A 35 A conductor must join a busbar jaw, a cable terminal and the trip parts in the middle pole of a breaker. Positions are from the housing's front face, underside and mid-plane. The terminal's cage, 14.4 mm wide inside and 10 mm high, is centred 9.3 mm up; its M6 screw presses from the front and draws the cable against a face 25.55 mm deep. The jaw is fixed behind the conductor by a 2.5 mm rivet, 61 mm up and 2.95 mm left. On a front face 41.5 mm deep are brazed a bimetal bracket, 7 mm wide, 8.1 mm left and 31 to 38 mm up, and an arc runner from 40 mm up. A 2 mm resistor lead lies on top at 7.5 mm left, its centre 18.4 mm up. Setting keys pass upward 33.5 mm deep, 8.1 mm left and right. Another circuit crosses 22 mm up, 27.6 to 39 mm deep, and rises behind that from 4.6 mm right; keep 2 mm away. Walls stand 11.7 mm to each side. Yearly: 60,000.

Terminal and jaw lie at different depths, so the bar steps back between them: a tongue down into the cage, a flat foot, and a riser. All are bent from one blank of 1.5 mm copper, with inside radii of 1.5 mm. Tin protects the contact faces; the brazing pads are masked.

The tongue is 11 mm wide and clears the cage by 1.7 mm on each side. Its 16.5 mm² carries 35 A at 2.1 A/mm².

The foot spans 23.2 mm, so both housing halves can grip its edges. Two 3 mm holes let the setting keys through, and the resistor's lead rests on its top face.

The riser runs from the left wall to 2.3 mm right of the mid-plane, which leaves 2.3 mm to the other circuit. It takes the bracket and runner in front and the jaw behind, with a 2.6 mm rivet hole.

The part in FreeCAD (millimetres):

```python
"""Feed bar L2."""

import FreeCAD as App
import Part
from FreeCAD import Vector
import math

PLAY = 0.1
INNER = 11.7
EDGE = INNER - PLAY
BAR_PITCH = 40
BARS = [101 - n * BAR_PITCH for n in range(3)]  # L1, L2, L3
STRIP = 1.5
JAW_W = 10.5
TONGUE_Y, RUN_Z, RISER_Y, RISER_X, STRIP_W = 24.8, 16.65, 42.25, 2.3, 11
FEED = [[(TONGUE_Y, 4.3), (TONGUE_Y, RUN_Z), (RISER_Y, RUN_Z), (RISER_Y, top)] for top in (BARS[0] + 5, 75, 53)]
FOOT_Y = (27.6, 39)
KEY_HOLE = 3
JAW_X = RISER_X - JAW_W / 2
JAW_RIVET = 2.5
BRACKET_W, BRACKET_Y = 7, RISER_Y - STRIP / 2
BRACKET_X = (BRACKET_W / 2 - EDGE, EDGE - BRACKET_W / 2)
ADJUSTER_Y = -8
KEY_Y = BRACKET_Y + ADJUSTER_Y


def band(line, thickness, x, bend=1):
    """The edge of a strip along a centre line with one square corner, bent with an inside radius of bend x thickness."""
    start, corner, end = [Vector(x, y, z) for y, z in line]
    u = (start - corner).normalize()
    v = (end - corner).normalize()
    half = thickness / 2
    inside, outside = bend * thickness, (bend + 1) * thickness
    centre = corner + (u + v) * (inside + half)
    middle = (u + v) * math.sqrt(0.5)

    o0, o1 = centre - v * outside, centre - u * outside
    i0, i1 = centre - v * inside, centre - u * inside
    s0, s1 = start - v * half, start + v * half
    e0, e1 = end - u * half, end + u * half
    edges = [
        Part.LineSegment(s0, o0).toShape(),
        Part.Arc(o0, centre - middle * outside, o1).toShape(),
        Part.LineSegment(o1, e0).toShape(),
        Part.LineSegment(e0, e1).toShape(),
        Part.LineSegment(e1, i1).toShape(),
        Part.Arc(i1, centre - middle * inside, i0).toShape(),
        Part.LineSegment(i0, s1).toShape(),
        Part.LineSegment(s1, s0).toShape(),
    ]
    return Part.Face(Part.Wire(edges))


def strip(line, thickness, x0, x1, bend=1):
    return band(line, thickness, x0, bend).extrude(Vector(x1 - x0, 0, 0))


def footed(line, x0, x1):
    """A strip whose foot spans the pole, pierced for the calibration key, and whose riser runs from x0 to x1."""
    z = line[0][1]
    foot = Part.makeBox(2 * EDGE, FOOT_Y[1] - FOOT_Y[0], STRIP, Vector(-EDGE, FOOT_Y[0], z - STRIP / 2))
    part = strip(line, STRIP, x0, x1).fuse(foot)
    for x in BRACKET_X:
        part = part.cut(Part.makeCylinder(KEY_HOLE / 2, 2 * STRIP, Vector(x, KEY_Y, z - STRIP)))
    return part.removeSplitter()


n = 1

line, heel = FEED[n], (FOOT_Y[0], RUN_Z)
bar = strip([*line[:2], heel], STRIP, -STRIP_W / 2, STRIP_W / 2)  # tongue of the box terminal
bar = bar.fuse(footed([heel, *line[2:]], -EDGE, RISER_X)).removeSplitter()
bar = bar.cut(
    Part.makeCylinder((JAW_RIVET + PLAY) / 2, 2 * STRIP, Vector(JAW_X, RISER_Y - STRIP, BARS[n]), Vector(0, 1, 0))
)

result = bar
Part.show(result)
```
